This plate joins a linear guide block to the tower that carries two test arms. The tower must stand square to the rail.

Datum: x = 0 at the tower's middle, y = 0 on the rail's axis, rear positive.
- Guide block: top face under the plate; M5 threads at x = -7 and 29, y = ±16; ground reference side at y = 22.
- Two side plates, 10 mm thick, centred at x = ±39.05, feet from y = -50 to 5; M5 threads in their feet at y = -34 and -8, a 4 mm dowel at y = -21.
- Striker below, 16 mm wide, on y = 32; two M5 screws from below at x = -10 and 20. Its top is 3 mm below the block's top face.
- Front edge, y = -50: sensor with M3 screw at x = 0 and 2.4 mm peg at x = -12; cable clip with M3 screw at x = 22.

A hand at the arms' ends loads the tower with up to 70 N m. Five a year.

Squareness comes from machined faces here, not from screws in clearance holes. The plate is milled from 6061-T6, 118 x 90 x 11 mm, or 14 mm thick with the rib, which the blank must allow for.

Underneath, a rib 3 mm deep runs along the rear from y = 22. Its front face lies against the block's reference side and lines the tower up with the rail. It also gives the striker its seat and lengthens its M5 threads to 14 mm.

On top, two grooves 10.12 mm wide and 2 mm deep take the side plates and keep them parallel. A reamed 4 mm dowel hole in each fixes them from front to back, so that both plates line up with each other.

The side plates' screws come from below. Their heads must not touch the block, so they sink 5.5 mm; 3.5 mm of metal remains between head and groove. The front edge has the M3 threads and peg hole, and three spare M3 threads.

The part in build123d (millimetres):

```python
"""Carriage plate. Here the rail's axis is at y = 250, not 0; x = 0 is the tower's middle, and z = 0 the guide block's top face."""

from build123d import *

PITCH = {3: 0.5, 4: 0.7, 5: 0.8, 6: 1.0, 8: 1.25, 10: 1.5}
CLEAR = {3: 3.4, 4: 4.5, 5: 5.5, 6: 6.6, 8: 9.0}
COUNTERBORE = {4: (7.5, 4.5), 5: (9.5, 5.5), 6: (11.0, 7.0), 8: (15.0, 9.0)}
LEAD_IN, PRESS = 0.3, 0.02  # mouths of fits; how far under size a dowel's pressed hole is reamed
RAIL_Y = 250
BLOCK_W = 44
BLOCK_HOLES = (36, 32)
BLOCK_DX = 11
RAIL_STOP_Y = 282
PLATE_X, PLATE_Y, PLATE_T, PLATE_GROOVE = (-64, 54), (200, 290), 11, 2
PLATE_RIB = 3  # lies against the guide block's reference side and squares the tower to the rail
STRIKER_SCREWS = (-10, 20)
PLATE_SPARE_X = (-48, -39, 30)  # screws in spare threads for cable clips
PIVOT_Y = 218
LEVER_T, SPACER_T = 10, 12
ARM_T = 2 * LEVER_T + SPACER_T
BUSH_FLANGE_T, BUSH_SINK, ARM_PLAY = 1, 0.5, 0.03  # the flanges are let in by half; play at each shim
SIDE_SHIM_T = 0.5
ARM_SHIM_T = 1
ARM_SPAN = ARM_T + 2 * (BUSH_FLANGE_T - BUSH_SINK)
ARM_PITCH = ARM_SPAN + ARM_SHIM_T + ARM_PLAY
SIDE_GAP = ARM_PITCH + ARM_SPAN + 2 * (SIDE_SHIM_T + ARM_PLAY)
SIDE_T = 10
SIDE_SCREWS, SIDE_DOWEL_Y = (-2, 24), 11  # screws from below, and the dowels that line up the two axle bores
PLATE_GROOVE_W = SIDE_T + 0.12
SENSOR_SCREW_X = 0
CLIP_X = 22
SENSOR_PEG_X, SENSOR_PEG_D, SENSOR_PEG_L = -12, 2.5, 2  # keeps the sensor from turning on its screw
Y = Vector(0, 1, 0)
Z = Vector(0, 0, 1)
DOWN = (Align.CENTER, Align.CENTER, Align.MAX)
BOTH = (-1, 1)


def on(x, y, z, way=Z):
    """A place on a face whose normal is way: holes and screws go in against it."""
    return Plane(origin=(x, y, z), z_dir=way).location


def bore(places, d, depth):
    with Locations(*places):
        Cylinder(d / 2, depth, align=DOWN, mode=Mode.SUBTRACT)


def sink(places, d, depth):
    """A 90 degree cone from d at the face."""
    with Locations(*places):
        Cone(d / 2 - depth, d / 2, depth, align=DOWN, mode=Mode.SUBTRACT)


def tapped(places, m, depth):
    """A blind thread, with three pitches of core hole beyond it."""
    bore(places, m, depth)
    bore(places, round(m - PITCH[m], 1), depth + 3 * PITCH[m])


def counterbored(places, m, depth):
    bore(places, CLEAR[m], depth)
    bore(places, *COUNTERBORE[m])


def reamed(places, d, depth):
    """A through hole of H7 with a lead-in at both mouths."""
    bore(places, d, depth)
    sink([*places, *(p * on(0, 0, -depth, -Z) for p in places)], d + 2 * LEAD_IN, LEAD_IN)


BLOCK_SCREWS = [(BLOCK_DX + a * BLOCK_HOLES[0] / 2, RAIL_Y + b * BLOCK_HOLES[1] / 2) for a in BOTH for b in BOTH]
SIDE_X = (SIDE_GAP + SIDE_T) / 2
RIB_Y = RAIL_Y + BLOCK_W / 2

with BuildPart() as plate:
    with Locations((PLATE_X[0], PLATE_Y[0], 0)):
        Box(PLATE_X[1] - PLATE_X[0], PLATE_Y[1] - PLATE_Y[0], PLATE_T, align=Align.MIN)
    with Locations((PLATE_X[0], RIB_Y, -PLATE_RIB)):
        Box(PLATE_X[1] - PLATE_X[0], PLATE_Y[1] - RIB_Y, PLATE_RIB, align=Align.MIN)
    with Locations(*[(s * SIDE_X, sum(PLATE_Y) / 2, PLATE_T) for s in BOTH]):
        Box(PLATE_GROOVE_W, PLATE_Y[1] - PLATE_Y[0], PLATE_GROOVE, align=DOWN, mode=Mode.SUBTRACT)
    bore([on(x, y, PLATE_T) for x, y in BLOCK_SCREWS], CLEAR[5], PLATE_T)
    counterbored([on(s * SIDE_X, PIVOT_Y + y, 0, -Z) for s in BOTH for y in SIDE_SCREWS], 5, PLATE_T)
    reamed([on(s * SIDE_X, PIVOT_Y + SIDE_DOWEL_Y, 0, -Z) for s in BOTH], 4 - PRESS, PLATE_T - PLATE_GROOVE)
    tapped([on(x, PLATE_Y[0], PLATE_T / 2, -Y) for x in (SENSOR_SCREW_X, CLIP_X)], 3, 10)
    tapped([on(x, PLATE_Y[0], PLATE_T / 2, -Y) for x in PLATE_SPARE_X], 3, 7)
    bore([on(SENSOR_PEG_X, PLATE_Y[0], PLATE_T / 2, -Y)], SENSOR_PEG_D, SENSOR_PEG_L + 1)
    bore([on(x, RAIL_STOP_Y, PLATE_T) for x in STRIKER_SCREWS], 5, PLATE_T + PLATE_RIB)

result = plate.part
```
